We need an end stop for the base and shoulder joints of a welding robot, one design for both. It stands in a Ø24.98 bore in a cast iron housing, 42.5 mm deep at the base joint and 35 mm at the shoulder. A Ø25 polyurethane sleeve, 40 mm long, covers its free end.

Measured from the mouth of the bore, the opposing block starts at 30 mm on the base joint; on the shoulder the arm's striking face starts at 18 mm. Nothing may reach beyond 46 mm at the base joint, where a casting passes underneath.

A full-speed hit brings 320 J. The housings must not see more than 50 kN. The stop may be spoiled by such a hit, but a fitter must be able to pull it out on site. We build 800 a year, for use among dust and spatter.

The stop must absorb energy at limited force, so it should yield. Soft S355 at Ø25 has a plastic moment of 25³/6 × 355 = 0.92 kN m, rising to about 1.25 as it hardens. Bending 17° (0.30 rad) at about 1.08 kN m takes 320 J. At the base joint's 30 mm lever the force is 1.25/0.03 = 42 kN. At the shoulder's 18 mm it can reach 69 kN, which is 19 kN over the limit. The arm's designer is asked to cut its striking face back by 12 mm before the pin is used there, to start at 30 mm too: 20 mm of the pin still meet it, and the force falls to 42 kN. A quenched pin yielding at 900 MPa would pass 78 kN even at 30 mm.

It is turned from bar to Ø25.03, giving 0.05 mm of interference in the bore. A 3 mm long taper leads it in. At 85 mm long it stands 43 mm out when pressed 42 mm deep, and 50 mm out of the 35 mm bore, so the sleeve fits on both.

An M12 thread, 18 mm deep in the free end, takes a puller. The bore grips the pin with about 100 MPa, over 39 mm at the base joint, so at a friction of 0.12 it takes some 37 kN to draw; an M8 screw of class 8.8 would yield at 23 kN, and an M12 holds to 54 kN. The drilled hole ends over 18 mm outside the bore, so the pin is solid where it bends. Blackening gives light rust protection.

The model, in build123d:

```python
"""Stop pin, drawn up along Z from its pressed-in end. The mouth of the bore lies at Z = 42 on the base joint and at Z = 35 on the shoulder."""

import math
from collections import namedtuple
from build123d import *

STOCK = 2  # on the machined faces of castings
PITCH = {3: 0.5, 4: 0.7, 5: 0.8, 6: 1, 8: 1.25, 10: 1.5, 12: 1.75, 16: 1.5, 20: 1.5, 24: 1.5}  # M16, M20 and M24 are fine
WAYS = {"+X": (1, 0, 0), "-X": (-1, 0, 0), "+Y": (0, 1, 0), "-Y": (0, -1, 0), "+Z": (0, 0, 1), "-Z": (0, 0, -1)}
STOP_PIN = 25
STOP_LENGTH = 85
BACKLASH = 0.06


def on(way, x=0, y=0, z=0):
    """The plane through a point that looks along way."""
    return Plane((x, y, z), (0, 1, 0) if way[1] == "X" else (1, 0, 0), WAYS[way])


def both(*sizes):
    return [way * size for size in sizes for way in (-1, 1)]


def outline(wheels, inset=0):
    """The face inside a taut line that runs anticlockwise round circles (u, v, radius); a negative radius is a hollow bend."""
    wheels = [(Vector(u, v), r - inset) for u, v, r in wheels]
    pairs = list(zip(wheels, wheels[1:] + wheels[:1]))
    normals = [math.atan2((b - a).Y, (b - a).X) - math.acos((r - s) / (b - a).length) for (a, r), (b, s) in pairs]
    rim = lambda centre, r, angle: centre + Vector(math.cos(angle), math.sin(angle)) * r
    edges = []
    for k, ((a, r), (b, s)) in enumerate(pairs):
        before, after = normals[k - 1], normals[k]
        turn = (after - before) % math.tau - (math.tau if r < 0 else 0)
        edges += [Edge.make_three_point_arc(rim(a, r, before), rim(a, r, before + turn / 2), rim(a, r, after)), Edge.make_line(rim(a, r, after), rim(b, s, after))]
    return Face(Wire(edges))


def corners(u0, u1, v0, v1, r):
    """The four circles of a rounded rectangle."""
    return [(u0 + r, v0 + r, r), (u1 - r, v0 + r, r), (u1 - r, v1 - r, r), (u0 + r, v1 - r, r)]


def block(wheels, plane, height, draft=1.5, edge=0, inset=0):
    """An outline drawn up from a plane with draft, its far edge rounded."""
    solid = Solid.extrude_taper(outline(wheels, inset), (0, 0, height), draft) if draft else Solid.extrude(outline(wheels, inset), (0, 0, height))
    return plane * (solid.fillet(edge, solid.faces().sort_by(Axis.Z)[-1].edges()) if edge else solid)


def half_section(points):
    """The profile of a round piece through (radius, z) or (radius, z, fillet), to be revolved about Z."""
    face = Face(Wire.make_polygon([(p[0], 0, p[1]) for p in points]))
    for r, z, radius in (p for p in points if len(p) == 3):
        face = face.fillet_2d(radius, [face.vertices().sort_by_distance((r, 0, z))[0]])
    return face


def turned(points, plane=Plane.XY):
    return plane * Solid.revolve(half_section(points), 360, Axis.Z)


def rod(plane, d, z0, z1):
    return Solid.make_cylinder(d / 2, z1 - z0, plane.offset(z0))


Facing = namedtuple("Facing", "way at size above cored", defaults=[3 * STOCK, 0])  # size: a diameter, or length and width
Bore = namedtuple("Bore", "way at d depth cored fit long lead", defaults=[0, False, 0, True])
Ream = namedtuple("Ream", "way at d depth")
Lead = namedtuple("Lead", "way at d")  # the lead-in of a seat that is bored from its other end
Tap = namedtuple("Tap", "way at d depth")
Spigot = namedtuple("Spigot", "way at d depth")  # an outer seat with its shoulder
BackFace = namedtuple("BackFace", "way at d through")  # looks away from the tool, which reaches it through a bore
LEAD_IN, POINT = 0.5, 140  # chamfer of a fit; angle of a drill's point
RUN_OUT = 2.5  # pitches of drilled hole under a thread
REAM_STOCK = 0.2
REAM_ROOM = 0.5  # between a reamer and the drill's cone


def drilled(plane, d, depth, flat=False):
    tip = 0 if flat else d / 2 / math.tan(math.radians(POINT / 2))
    return turned([(0, 0), (d / 2, 0), (d / 2, -depth), (0, -depth - tip)], plane)


def cutter(cut, point):
    """What one feature takes away at one of its points."""
    plane = on(cut.way, *point)
    if isinstance(cut, Facing):
        return block(corners(*both(cut.size[0] / 2, cut.size[1] / 2), 1), plane, cut.above, 0) if isinstance(cut.size, tuple) else rod(plane, cut.size, 0, cut.above)
    if isinstance(cut, Bore) and cut.long:
        return block([(u, 0, cut.d / 2) for u in both(cut.long / 2)], plane.offset(-cut.depth), cut.depth, 0)
    r = cut.d / 2
    if isinstance(cut, Spigot):
        return turned([(r, 0), (r + 10, 0), (r + 10, -cut.depth), (r, -cut.depth)], plane)
    if isinstance(cut, BackFace):
        return rod(plane, cut.d, -3 * STOCK, 0)
    if isinstance(cut, Lead):
        return turned([(0, 0), (r + LEAD_IN, 0), (r - LEAD_IN, -2 * LEAD_IN), (0, -2 * LEAD_IN)], plane)
    if isinstance(cut, Bore):
        mouth = [(r + LEAD_IN, 0), (r, -LEAD_IN)] if cut.fit and cut.lead else [(r, 0)]
        return turned([(0, 0), *mouth, (r, -cut.depth), (0, -cut.depth)], plane)
    if isinstance(cut, Tap):
        return rod(plane, cut.d, -cut.depth, 0).fuse(drilled(plane, round(cut.d - PITCH[cut.d] + 0.01, 1), cut.depth + RUN_OUT * PITCH[cut.d]))
    if isinstance(cut, Ream):
        return rod(plane, cut.d, -cut.depth, 0).fuse(drilled(plane, cut.d - REAM_STOCK, cut.depth + REAM_ROOM))
    return drilled(plane, cut.d, cut.depth, cut.flat)


def cutters(cuts):
    return [cutter(cut, point) for cut in cuts for point in cut.at]


def spur(teeth, module=1):
    """An involute gear of 20 degrees, a gap on +X."""
    pitch, press = module * teeth / 2, math.radians(20)
    base, root, tip = pitch * math.cos(press), pitch - 1.25 * module, pitch + module
    involute = lambda r: math.tan(a := math.acos(min(base / r, 1))) - a
    gap = lambda r: (math.pi * module / 2 + BACKLASH) / (2 * pitch) - involute(pitch) + involute(r)
    at = lambda r, a: (r * math.cos(a), r * math.sin(a))
    edges, step = [], math.tau / teeth
    for a in (k * step for k in range(teeth)):
        up, down = [at(r, a + gap(r)) for r in (root, pitch, tip)], [at(r, a + step - gap(r)) for r in (tip, pitch, root)]
        edges += [Edge.make_line(at(root, a - gap(root)), up[0]), Edge.make_three_point_arc(*up), Edge.make_line(up[2], down[0]), Edge.make_three_point_arc(*down)]
    return Face(Wire(edges))


STOP_PIN_R = (STOP_PIN + 0.03) / 2
STOP = [(0, 0), (STOP_PIN_R - 0.8, 0), (STOP_PIN_R, 3), (STOP_PIN_R, STOP_LENGTH - 1), (STOP_PIN_R - 1, STOP_LENGTH), (0, STOP_LENGTH)]
STOP_THREAD = Tap("+Z", [(0, 0, STOP_LENGTH)], 12, 18)  # for a puller, which needs some 37 kN
profile = STOP
cuts = [STOP_THREAD]
teeth = None

with BuildPart() as piece:
    revolve(half_section(profile), Axis.Z)
    if teeth:
        count, z0, z1 = teeth
        with BuildSketch(Plane.XY.offset(z0)):
            Circle(count / 2 + 2)
            add(spur(count), mode=Mode.SUBTRACT)
        extrude(amount=z1 - z0, mode=Mode.SUBTRACT)
    if cuts:
        add(cutters(cuts), mode=Mode.SUBTRACT)

result = piece.part
```
